Used test cuvettes fall into a small bin that laboratory staff lift out, empty and wash. Design its bottom.

- The bin's walls form a box 96 x 200 mm outside, from 1.2 mm stainless sheet. Their lower edges lie in one plane, and the bottom must close them all round without leaks.
- The bin stands on a flat shelf and is pulled out forwards across it.
- Contents: up to 3 kg of wet plastic and blood plasma.
- Washed daily with disinfectant; no ledges that trap liquid inside.
- Hands hold the bin, so no sharp corners.
- 300 a year.

Plasma and disinfectant call for stainless steel, and the same 304 as the walls welds to them without trouble. The piece is a flat laser-cut plate, 96 x 200 mm, with no bends.

It lies under the walls rather than between them. The seam is then at the outside edge, where a welder can reach it, and the inside has no flange to trap liquid.

At 1.2 mm it matches the walls, so both sides of the seam heat alike. Carried with 30 N spread over it, a strip across the 96 mm width sees about 8 MPa. The corners have a 1 mm radius to take off the points. No feet or ribs are added: a flat underside slides on the shelf.

CAD program (OpenSCAD, mm):

```openscad
// Bin floor.

$fn = 96;

LINER_T = 1.2;
BIN = [96, 200, 240];
CORNER_R = 1;

// A plate centred on the origin in x and y, its upright edges rounded by r.
module plate(width, depth, thickness, r) {
    linear_extrude(thickness)
        offset(r = r)
            square([width - 2 * r, depth - 2 * r], center = true);
}

plate(BIN[0], BIN[1], LINER_T, CORNER_R);
```
